- One of a pair of electrodes by which a toy notices that it is in water; the motors stop when the pair runs dry.
- Datum: top of a boss on the floor of the dry housing, z = 0, with the post pointing down.
- Boss: ABS, 4.5 mm long, hole 1.98 mm. Above it is a cup 4.2 mm wide and 2.2 mm deep, to be filled with epoxy.
- Outer skin: at about z = -14.3 on the post's axis, sloping up by about 0.5 mm for each mm outboard, with a 3.6 mm hole in a sunk ring whose floor is at z = -13. The tip should reach past that floor but not stand out of the skin.
- A lead is soldered on inside. Current is a few milliamps at most.
- Chlorinated water, for years.
- Two per toy, so 400,000 a year.

A pin headed from wire does this with almost no scrap, which suits 400,000 a year. The shank is 2 mm and 13.5 mm long. Its tip therefore ends 0.5 mm beyond the floor of the sunk ring, where water finds it. On the axis that is about 0.8 mm inside the skin, but the skin slopes, and the tip's outboard edge lies only about 0.4 mm inside it. With a shank of 14 mm that edge would stand out of the skin by about 0.1 mm, where a knock would find it too.

The head, 3.4 mm across and 1 mm high, stops the pin at the right depth and gives the solder a flat. It leaves 0.4 mm all round in the cup and 1.2 mm above, so the epoxy flows round it and makes the seal. The press fit in the boss only has to hold the pin until then; a knurl under the head helps. The tip is chamfered to start in the hole.

Stainless 304 stands up to pool water but takes solder badly, so the pin gets a thin nickel plating. Neither metal stands up to a steady current, which dissolves the positive pin at about 1 mg an hour for each milliamp. Only some 0.2 g of the pin is in the water, so 3 mA would eat it away in about 70 hours. The toy must therefore read the pair in pulses, 1 ms long and ten a second, which stretches that to about 7,000 hours.

CAD program (build123d, mm):

```python
"""Water contact."""

from build123d import *

CONTACT_D = 2
CONTACT_L = 13.5  # keeps the tip's outboard edge inside the sloping skin
CONTACT_HEAD = (3.4, 1)


def turned(*profile):
    """A solid of revolution about z from (radius, z) corners."""
    with BuildPart() as part:
        with BuildSketch(Plane.XZ):
            with BuildLine():
                Polyline(*profile, close=True)
            make_face()
        revolve(axis=Axis.Z)
    return part.part


def headed(d, length, head_d, head_h):
    """The outline of a headed pin: the head stands on z = 0, the shank points down."""
    return (0, -length), (d / 2 - 0.2, -length), (d / 2, 0.3 - length), (d / 2, 0), (head_d / 2, 0), (head_d / 2, head_h - 0.3), (head_d / 2 - 0.3, head_h), (0, head_h)


with BuildPart() as contact:
    add(turned(*headed(CONTACT_D, CONTACT_L, *CONTACT_HEAD)))

result = contact.part
```
